- Second gripping edge of a robot's claw finger, parallel to the first; four per robot, so 400 a year.
- Datum: the finger's crank pin, x towards the tip, y away from the other jaw.
- The main finger is 2 mm sheet. Its gripping edge runs from (14, -19.5) to (44, -21), with six round notches of 3.4 mm at 4.7 mm pitch.
- A 2.4 mm gap between the two leaves room for a guide link.
- The link's shoulder screw ends in an M3 thread at (13.5, -10.5), with a lock nut behind.
- An M3 clamp screw passes at (22, -12), through a round spacer, 6 mm across and 2.4 mm long, that keeps the gap.
- A lock nut, 6.4 mm over its corners, stands at the datum in this layer. With the claw open, the claw's carrier plate comes to x 4 there.
- Each finger presses with 26 N when the claw is almost shut and with up to 98 N when it is wide open: the servo's rated 1.45 N m is shared by two 28.5 mm cranks, which stand at 14 to 75 degrees.

One 2 mm edge lets a gripped part rock. A second plate beyond the guide link widens the jaw to 2 + 2.4 + 2 = 6.4 mm without a milled finger.

It is cut from 2 mm 5052 sheet and stays flat. The gripping edge and its notches repeat those of the main finger, so both rows meet the part together.

The plate starts at x 9, clear of the crank pin's nut and of the carrier plate when the claw opens. Its outer edge runs level to about x 20, then slopes to the tip, where 3.5 mm of height remains.

Two screws keep it from turning. The hole at (13.5, -10.5) is tapped M3, so the shoulder screw pulls up on this plate while the link stays free. Two millimetres give only four turns of thread, so the lock nut behind secures it. The clamp screw has a plain 3.2 mm hole, which takes up small errors between the two. The aluminium is left bare.

The part in CadQuery (millimetres):

```python
"""Finger back. A second row of teeth behind the guide link, which makes the jaw 6.4 wide."""

import cadquery as cq

SHEET = 2
CLEAR = {2: 2.2, 2.5: 2.7, 3: 3.2, 4: 4.3}  # ISO 273 fine clearance holes
GUIDE_AT = (13.5, -10.5)
JAW_HEEL, JAW_TIP, JAW_NOTCH, JAW_PITCH, JAW_NOTCHES = (14, -19.5), (44, -21), 3.4, 4.7, 6
RIB_SCREW = (22, -12)


def outline(*corners):
    """A polygon plate; a third number rounds that corner."""
    plate = cq.Workplane("XY").polyline([c[:2] for c in corners]).close().extrude(SHEET / 2, both=True)
    for c in corners:
        if len(c) > 2:
            plate = plate.edges(cq.selectors.NearestToPointSelector((c[0], c[1], 0))).fillet(c[2])
    return plate


def serrations():
    """Notches along the gripping edge, out to the tip."""
    slope = (JAW_TIP[1] - JAW_HEEL[1]) / (JAW_TIP[0] - JAW_HEEL[0])
    backs = [JAW_PITCH * (k + 1) - JAW_NOTCH / 2 for k in range(JAW_NOTCHES)]
    return [(JAW_TIP[0] - back, JAW_TIP[1] - slope * back - 0.2) for back in backs]


back = (
    outline((9, -5, 3), (9, -14, 2), JAW_HEEL, JAW_TIP, (44, -17.5), (20.5, -5, 4))
    .faces(">Z").workplane(origin=(0, 0, 0))
    .pushPoints(serrations()).hole(JAW_NOTCH)
    .pushPoints([GUIDE_AT]).hole(3)
    .pushPoints([RIB_SCREW]).hole(CLEAR[3])
)

result = back
```
